One end of a control cabinet on a moving carriage must be closed and must carry the cooling fan. The cabinet's folded 2 mm steel shell is 310 mm deep and 510 mm high outside, with 4 mm outer bend radii, and this piece is welded to its end. The filter fan sits on the inside, 190 mm wide and 180 mm high, weighs 0.8 kg and blows through a grille of 165 x 155 mm; its two M5 screws are 196 mm apart, one above and one below. Its centre belongs 125 mm above the cabinet's middle and 10 mm toward the front. The air outside carries coolant mist. Twelve are made each year.

A flat plate is enough here, as the shell already has the folds. It uses the same 2 mm DC01 sheet as the shell, so both edges melt evenly in the weld. Its outline is the shell's own, 310 x 510 mm, with 4 mm corners that follow the bends and leave no step.

The window is 165 x 155 mm, the size of the fan's grille. The fan's case overlaps it by 12.5 mm on every side, which gives a continuous face to seal against mist. The window's corners have a 3 mm radius.

Two 6.4 mm holes, 196 mm apart, take pressed-in M5 nuts, because a 2 mm sheet is too thin for a lasting thread. Each hole stays 17 mm from the window, so pressing in the nut does not distort its edge. Laser cutting makes everything in one pass, and the edges are broken 0.3 mm before coating.

The model, in FreeCAD:

```python
"""Cabinet fan end, lying on its outer face about the cabinet's middle: +y is up in the cabinet, and -x is toward its front, away from the door."""

import FreeCAD as App
import Part
from FreeCAD import Vector

SHEET, BEND_R = 2, 2
EDGE_BREAK = 0.3  # on the cut edges that hands meet
CABINET = (880, 310, 510)
WINDOW, WINDOW_AT = (165, 155), (-10, 125)
EAR = 16
CLINCH_HOLE = 6.4
UNITS = {
    "Filter fan": (190, 180, 70),  # w, h, d
}


def pair(pitch):
    return (-pitch / 2, pitch / 2)


def ears(name, about=(0, 0)):
    """The two screw holes of a panel unit."""
    w, h, d = UNITS[name]
    return [(about[0], about[1] + y) for y in pair(h + EAR)]


def rounded_plate(size, radius, about=(0, 0)):
    """A sheet-thick plate with round corners, centred about the point."""
    w, h = size
    plate = Part.makeBox(w, h, SHEET, Vector(about[0] - w / 2, about[1] - h / 2, 0))
    corners = [e for e in plate.Edges if abs(e.CenterOfMass.z - SHEET / 2) < 0.01]
    return plate.makeFillet(radius, corners)


def break_edges(piece, depth):
    """Chamfers outline and openings, but not round holes, on both sides of a sheet that thick."""
    edges = [e for e in piece.Edges if not e.isClosed() and abs(e.CenterOfMass.z - depth / 2) > 0.01]
    return piece.makeChamfer(EDGE_BREAK, edges)


end = rounded_plate(CABINET[1:], BEND_R + SHEET)
end = end.cut(rounded_plate(WINDOW, 3, WINDOW_AT))
end = break_edges(end, SHEET)
for x, y in ears("Filter fan", WINDOW_AT):
    end = end.cut(Part.makeCylinder(CLINCH_HOLE / 2, SHEET + 2, Vector(x, y, -1)))

result = end
Part.show(result)
```
